Under the right shoulder of our reception robot the body has an egg-shaped opening. Close it with a recessed panel that lets the arm swing and lets cooling air in. 20 a year, painted.

Distances are from the robot's middle plane, heights from the floor, fore and aft from the shoulder axis (835 mm high).

- Opening: 200 mm wide, centred 14 mm ahead, from 574 to 897 mm, widest at 797 mm. The panel's rim should meet the body's skin.
- Arm hub: 48 mm diameter, turning on the shoulder axis.
- Arm: its inner side sweeps at 165 mm near the shoulder and 178 mm elsewhere.
- Upper support: a metal face at 152 mm with M3 threads 24 mm fore and aft, 816 mm high.
- Lower support: a steel bracket face at 139 mm, centred on the shoulder axis fore and aft, 596 mm high. No tool reaches it once the panel is in.

A hand may press with 20 N.

I make a shallow tray with a dished floor, slats and bosses in one piece. At 20 a year that is a job for sintered PA12, filled, sanded and painted.

Rim and floor are 2 mm thick, and the rim leaves 0.6 mm to the opening. The floor lies about 159 mm out at the shoulder and 145 mm lower down, so the arm clears it. A 51 mm hole leaves 1.5 mm round the hub.

Fifteen slanted slots, 2.8 mm wide and 9 mm apart, let the air in. They weaken the floor, so two ribs, 3 mm wide and 8.5 mm deep, run behind them. Taken alone, the ribs carry a 20 N press over the 220 mm between supports at about 15 MPa.

Every slot stops short of the front rim, with at least 3 mm of floor between. With slots 7 mm longer at the front, four of them run out through the rim between about 650 and 675 mm up, and a fifth leaves only 0.2 mm of it. Three slats then hang free, 43 mm beyond the front rib, and 20 N on the end of one bends it at about 220 MPa, where PA12 breaks near 48 MPa. Held at both ends, a slat takes 20 N in the middle of its longest span, 52 mm between the ribs, at about 33 MPa: 20 x 52 / 8 = 130 N mm, on a section modulus of 3.9 mm3.

Two M3 screws hold the top through bosses that stand on the metal face. No tool reaches the foot, so its boss holds a 15 mm magnet against the steel bracket. The pocket is 4.1 mm deep for a 4 mm magnet, which leaves 0.1 mm for glue.

The model, in CadQuery:

```python
"""Side panel right. x runs from the robot's middle plane to its left, y backward with the shoulder axis at y = 26, z up from the floor. The left panel is drawn, then mirrored."""

import math
import cadquery as cq


def polar(radius, degrees):
    return radius * math.cos(math.radians(degrees)), radius * math.sin(math.radians(degrees))


MID_Y = 26  # plane of the shoulders and of the seam in body and yoke
SHOULDER_Z = 835
SEAM = 0.6
BOND = 0.1
DRAFT = 2
TORSO = [  # z, half width, front, back, fullness in front, fullness behind
    (80, 218, -211, 219, 2, 2), (175, 216, -211, 218, 2, 2), (295, 206, -203, 209, 2.07, 2.05), (400, 187, -187, 193, 2.27, 2.3),
    (475, 169, -169, 172, 2.55, 2.55), (535, 159, -152, 155, 2.95, 2.7), (590, 155, -138, 145, 3.7, 2.9), (640, 158, -128, 141, 4.9, 3.3),
    (700, 167, -120, 141, 7.2, 3.9), (770, 176, -116, 144, 10.5, 4.6), (830, 180, -114, 146, 12.5, 4.8), (855, 181, -114, 146, 11, 4.6),
    (878, 193, -114, 146, 4.4, 3.4), (902, 214, -114, 145, 2.6, 2.5), (970, 222, -112, 145, 2.3, 2.3)]
ARMHOLE_Y, ARMHOLE_HALF, ARMHOLE_TOP, ARMHOLE_FOOT = 12, 100, 897, 574
ARMHOLE_WIDEST = ARMHOLE_TOP - ARMHOLE_HALF
ARMHOLE_DISH = [(560, 149), (600, 146), (680, 145), (760, 151), (810, 158), (860, 160), (880, 165), (910, 180)]  # z, x of its floor
LOUVRE_Z, LOUVRE_PITCH, LOUVRE_SLANT, LOUVRES = 702, 9, 20, 15
LOUVRE_RIBS = (-17, 35)  # y of the ribs behind the slats
CLEAR = {3: 3.4, 4: 4.5, 5: 5.5, 6: 6.6}
DECK_T = 4
WAIST_Z = 570
ANGLE_HOLE = 22
PANEL_FOOT_X, PANEL_FOOT_L, MAGNET_D, MAGNET_T = 139, 6.5, 15, 4  # the bracket behind a side panel's foot, the boss that bears on it and its magnet of 25 N
BLOCK_X = (109, 152)
PANEL_SCREWS, PANEL_FACE_X = [(-24, -19), (24, -19)], 160.5
HUB_D = 48
FAR = 600


def values_at(rows, z):
    """A table's values at z, on smooth curves through its rows that never overshoot them."""
    k = min(max(sum(row[0] <= z for row in rows) - 1, 0), len(rows) - 2)

    def slope(i, c):
        rates = [(rows[j + 1][c] - rows[j][c]) / (rows[j + 1][0] - rows[j][0]) for j in (i - 1, i) if 0 <= j < len(rows) - 1]
        return 2 * rates[0] * rates[-1] / (rates[0] + rates[-1]) if rates[0] * rates[-1] > 0 else 0

    h = rows[k + 1][0] - rows[k][0]
    t = (z - rows[k][0]) / h
    return [(1 + 2 * t) * (1 - t) ** 2 * rows[k][c] + t * (1 - t) ** 2 * h * slope(k, c) + t * t * (3 - 2 * t) * rows[k + 1][c] + t * t * (t - 1) * h * slope(k + 1, c)
            for c in range(1, len(rows[0]))]


def steps(first, last, count):
    return [first + (last - first) * k / (count - 1) for k in range(count)]


def curve(points):
    return cq.Edge.makeSpline(points, parameters=list(range(len(points))))


def closed(points, *corners):
    """A spline through points, closed by straight lines over the corners."""
    way = [points[-1], *corners, points[0]]
    return cq.Wire.assembleEdges([curve(points), *(cq.Edge.makeLine(a, b) for a, b in zip(way, way[1:]))])


def torso_point(u, z, side):
    """u runs from 0 to 1 round the front (side -1) or the back (side 1)."""
    half, front, back, full_front, full_back = values_at(TORSO, z)
    deep, n = (MID_Y - front, full_front) if side < 0 else (back - MID_Y, full_back)
    c, s = polar(1, 180 * u)
    r = (abs(c) ** n + abs(s) ** n) ** (-1 / n)
    return cq.Vector(side * (half - math.tan(math.radians(DRAFT)) * deep * r * s) * r * c, MID_Y + side * deep * r * s, z)


def torso(low, high, count):
    """The bell of the body."""
    sections = []
    for z in steps(low, high, count):
        front, back = ([torso_point(u, z, side) for u in steps(0, 1, 29)] for side in (-1, 1))
        left, right = cq.Vector(front[0].x, MID_Y, z), cq.Vector(-front[0].x, MID_Y, z)
        sections.append(cq.Wire.assembleEdges([curve([left, *front[1:-1], right]), curve([right, *back[1:-1], left])]))
    return cq.Solid.makeLoft(sections)


def armhole_outline(x, grow=0):
    """The egg-shaped opening under each shoulder, from the side."""
    drop = ARMHOLE_WIDEST - (ARMHOLE_FOOT - 14)
    flank = (ARMHOLE_HALF ** 2 + drop ** 2) / (2 * ARMHOLE_HALF)  # radius of the long arcs, which a radius of 28 joins at the foot
    reach = flank - ARMHOLE_HALF
    depth = math.sqrt((flank - 28) ** 2 - reach ** 2)
    t = (28 + grow) / (flank - 28)
    half, foot_y, foot_z = ARMHOLE_HALF + grow, reach * t, ARMHOLE_WIDEST - depth * (1 + t)
    return (
        cq.Workplane("YZ", origin=(x, 0, 0))
        .moveTo(ARMHOLE_Y - half, ARMHOLE_WIDEST)
        .threePointArc((ARMHOLE_Y, ARMHOLE_TOP + grow), (ARMHOLE_Y + half, ARMHOLE_WIDEST))
        .tangentArcPoint((ARMHOLE_Y + foot_y, foot_z), relative=False)
        .tangentArcPoint((ARMHOLE_Y - foot_y, foot_z), relative=False)
        .tangentArcPoint((ARMHOLE_Y - half, ARMHOLE_WIDEST), relative=False)
        .close()
    )


def dish(depth):
    """The air beside the side panel's hollow floor."""
    rows = [[cq.Vector(values_at(ARMHOLE_DISH, z)[0] - depth + 7 * (v / ARMHOLE_HALF) ** 2 - 0.06 * v * (abs(v) / ARMHOLE_HALF), ARMHOLE_Y + v, z) for v in steps(-112, 112, 9)]
            for z in steps(ARMHOLE_DISH[0][0], ARMHOLE_DISH[-1][0], 20)]
    return cq.Solid.makeLoft([closed(row, cq.Vector(260, row[-1].y, row[0].z), cq.Vector(260, row[0].y, row[0].z)) for row in rows])


def make_side_panel_left():
    """The louvred tray in the armhole, screwed to the shoulder block. Its foot bears on a steel bracket, where a magnet holds it."""
    foot = MID_Y, WAIST_Z + DECK_T + ANGLE_HOLE
    screws = [(MID_Y + y, SHOULDER_Z + z) for y, z in PANEL_SCREWS]

    panel = armhole_outline(120, -SEAM).extrude(120).intersect(dish(2)).intersect(torso(560, 910, 30))
    panel = panel.cut(armhole_outline(120, -SEAM - 2).extrude(130).intersect(dish(0)))

    bosses = cq.Workplane("YZ", origin=(BLOCK_X[1], 0, 0)).pushPoints(screws).circle(10 / 2).extrude(PANEL_FACE_X - BLOCK_X[1])
    foot_plane = cq.Workplane("YZ", origin=(PANEL_FOOT_X, *foot))
    panel = (
        panel.union(bosses)
        .union(foot_plane.circle((MAGNET_D + 4) / 2).extrude(PANEL_FOOT_L))
        .cut(foot_plane.circle(MAGNET_D / 2 + BOND).extrude(MAGNET_T + BOND))
    )

    openings = (
        cq.Workplane("YZ")
        .moveTo(MID_Y, SHOULDER_Z).circle(HUB_D / 2 + 1.5)
        .pushPoints(screws).circle(CLEAR[3] / 2)
    )
    for k in steps(-1, 1, LOUVRES):  # at least 3 of floor stays between the slots and the front rim
        openings = (
            openings.moveTo(ARMHOLE_Y + 0.3 - 4 * k, LOUVRE_Z + 1.2 + k * LOUVRE_PITCH * (LOUVRES - 1) / 2)
            .slot2D((156 + 14 * k) * math.sqrt(1 - 0.72 * k * k) - 7, 2.8, LOUVRE_SLANT)
        )
    panel = panel.cut(openings.extrude(FAR))

    ribs = (
        cq.Workplane("XY", origin=(160, 0, LOUVRE_Z))
        .pushPoints([(0, y) for y in LOUVRE_RIBS])
        .box(80, 3, 2 * 82)
        .intersect(dish(10))
        .cut(dish(1.5))
    )
    return panel.union(ribs)


result = make_side_panel_left().mirror("YZ")
```
